Pupils haul in their underwater vehicle by an 8 mm tether, and this part (150 a year) takes the pull, 200 N astern, sideways or upward, and keeps the tether out of the stern propeller. From a datum on the hull's stern face at tether height, M4 inserts lie at ±7 mm, 22 mm up, and ±18.5 mm, 17 mm down; beside the line, sockets leave 14 mm free to starboard and 19 mm to port; the propeller's bracket stands on the same face from 28 mm up; and the propeller's duct, 82 mm wide, ends 20 mm above the line and reaches 118 mm aft. There the tether must leave, held by its moulded root, 21 mm long and 18 mm thick with a 13 mm neck, 3 mm wide, behind a 4 mm collar; slack comes in from starboard at 32 mm radius, and a separate cap closes the grip from below, 7 mm under the line, with M3 screws at ±13.5 mm, 108 mm aft.

The tether has to be released under the duct's far edge, so the part is an arm 111 mm long on a 7 mm foot. I sinter it from PA12 on its side, so that the layers run along the arm. The foot narrows to 26 mm between the sockets and spreads to 48 mm below them.

The arm's top stays 8 mm under the duct. Where it first narrows to 20 mm it is 34 mm deep; with its edges rounded to 6 mm, a sideways jerk there gives 200 x 82 / 2,030 = 8 MPa.

The jaw is open below, so the tether is pushed up into it with its plug already connected. A 3 mm rib lies in the neck. The collar bears on at least 60 mm², under 3.4 MPa at 200 N. A curved channel lets the slack in from starboard. It weakens the arm just ahead of the jaw, so I would pull-test that region first.

The part in build123d (millimetres):

```python
"""Tether clamp. An arm that carries the tether past the stern duct and takes its pull: a rib in its jaw lies in the stiffener's neck. Drawn as it stands at the stern: x points aft, y to starboard, and the datum on the hull's stern face at tether height is at (97, 0, 51)"""

from build123d import *

OUTLINE = (97, 81, 146)
HALF_L, HALF_W = OUTLINE[:2]
INSERT3 = (4, 6, 8.5)
CLEAR4 = 4.5
END_X = 174
DUCT_R = 41
TETHER_Z, TETHER_OUT, TETHER_BEND = 51, END_X + DUCT_R, 32  # the clamp lets the tether go under the duct's aftmost edge
STIFFENER = [(0, 18), (40, 11), (70, 9)]  # length from the clamp's mouth, diameter: pulled square with up to 200 N, the tether bends to R28 at the least
GRIP_L = 21
COLLAR_L = 4
NECK_L = 3
NECK_D = 13
GRIP_NIP = 0.2
CLAMP_FOOT_T, CLAMP_FOOT_R, CLAMP_FOOT = 7, 3, [(24, 28), (24, 41), (13, 50), (13, 78)]  # half width, height
CLAMP_SCREWS = [(7, 73), (18.5, 34)]  # y, z
CLAMP_ARM = [(HALF_L + CLAMP_FOOT_T, 26, 28, 67, 3), (133, 20, 29, 63, 6), (160, 20, 31, 63, 6), (178, 26, 33, 63, 6), (TETHER_OUT, 27, 38, 63, 6)]  # x, width, bottom, top, edge radius
CAP_Z = 44
CAP_THICK = 8
CAP_RUN_OUT = 30
CAP_SCREW_XY = (205, 13.5)
EAR_D = 9
EAR_H = 14
CHANNEL_W = 11
BOTH = (1, -1)


def facing(at, out):
    """A place on a face: its z points out of the face, its x is level."""
    return Location(Plane(at, x_dir=(-out[1], out[0], 0) if out[0] or out[1] else (1, 0, 0), z_dir=out))


def stern(y, z, out=0):
    return facing((HALF_L + out, y, z), (1, 0, 0))


def below(x, y, z):
    return facing((x, y, z), (0, 0, -1))


def clamp_screws(out=0):
    return [stern(s * y, z, out) for y, z in CLAMP_SCREWS for s in BOTH]


def cap_screws(z):
    return [below(CAP_SCREW_XY[0], s * CAP_SCREW_XY[1], z) for s in BOTH]


GRIP = Pos(TETHER_OUT, 0, TETHER_Z)


def mirrored(half):
    return half + [(x, -y) for x, y in reversed(half)]


def rounded(corners, radius):
    with BuildSketch(mode=Mode.PRIVATE) as sketch:
        Polygon(*corners, align=None)
        fillet(sketch.vertices(), radius)
    return sketch.sketch


def stiffener_root(nip=0):
    """Half its outline along the tether, back from the clamp's mouth: seat, neck and collar."""
    seat, neck, collar = (STIFFENER[0][1] - nip) / 2, (NECK_D - nip) / 2, COLLAR_L - GRIP_L
    return [(0, seat), (collar + NECK_L, seat), (collar + NECK_L, neck), (collar, neck), (collar, seat), (-GRIP_L, seat)]


half, start, bottom = stiffener_root(GRIP_NIP), TETHER_OUT - GRIP_L, CLAMP_ARM[0][2]
with BuildPart() as clamp:
    extrude(Plane.YZ.offset(HALF_L) * rounded(CLAMP_FOOT + [(-y, z) for y, z in reversed(CLAMP_FOOT)], CLAMP_FOOT_R), amount=CLAMP_FOOT_T)
    for x, width, low, high, radius in CLAMP_ARM:
        with BuildSketch(Plane.YZ.offset(x)), Locations((0, (low + high) / 2)):
            RectangleRounded(width, high - low, radius)
    loft(ruled=True)
    with BuildSketch(Plane.XY.offset(CAP_Z)), Locations((CAP_SCREW_XY[0], 0)):
        SlotCenterToCenter(2 * CAP_SCREW_XY[1], EAR_D, rotation=90)
    extrude(amount=EAR_H)
    with BuildSketch(Plane.XZ) as room:  # for the cap; it runs out gently into the arm
        Polygon((start - CAP_RUN_OUT, bottom), (TETHER_OUT, bottom), (TETHER_OUT, CAP_Z), (start - 3, CAP_Z), align=None)
        fillet(room.vertices().group_by(Axis.Y)[-1].sort_by(Axis.X)[0], CAP_THICK)
    extrude(amount=CAP_SCREW_XY[1] + EAR_D, both=True, mode=Mode.SUBTRACT)
    # jaw, open below
    with BuildSketch(Plane(GRIP)):
        Polygon(*half, (-GRIP_L, 0), (0, 0), align=None)
    revolve(axis=Axis(GRIP.position, (1, 0, 0)), mode=Mode.SUBTRACT)
    with BuildSketch(Plane(GRIP)):
        Polygon(*mirrored(half), align=None)
    extrude(amount=bottom - TETHER_Z, mode=Mode.SUBTRACT)
    # the slack comes in from starboard through a channel
    with BuildSketch(Plane.YZ.offset(start)), Locations((0, bottom)):
        SlotCenterToCenter(2 * (TETHER_Z - bottom), CHANNEL_W, rotation=90)
    revolve(axis=Axis((start, TETHER_BEND, 0), (0, 0, -1)), revolution_arc=90, mode=Mode.SUBTRACT)
    with Locations(*cap_screws(CAP_Z)):
        Hole(INSERT3[0] / 2, INSERT3[2])
    with Locations(*clamp_screws(CLAMP_FOOT_T)):
        Hole(CLEAR4 / 2, CLAMP_FOOT_T)

result = clamp.part
```
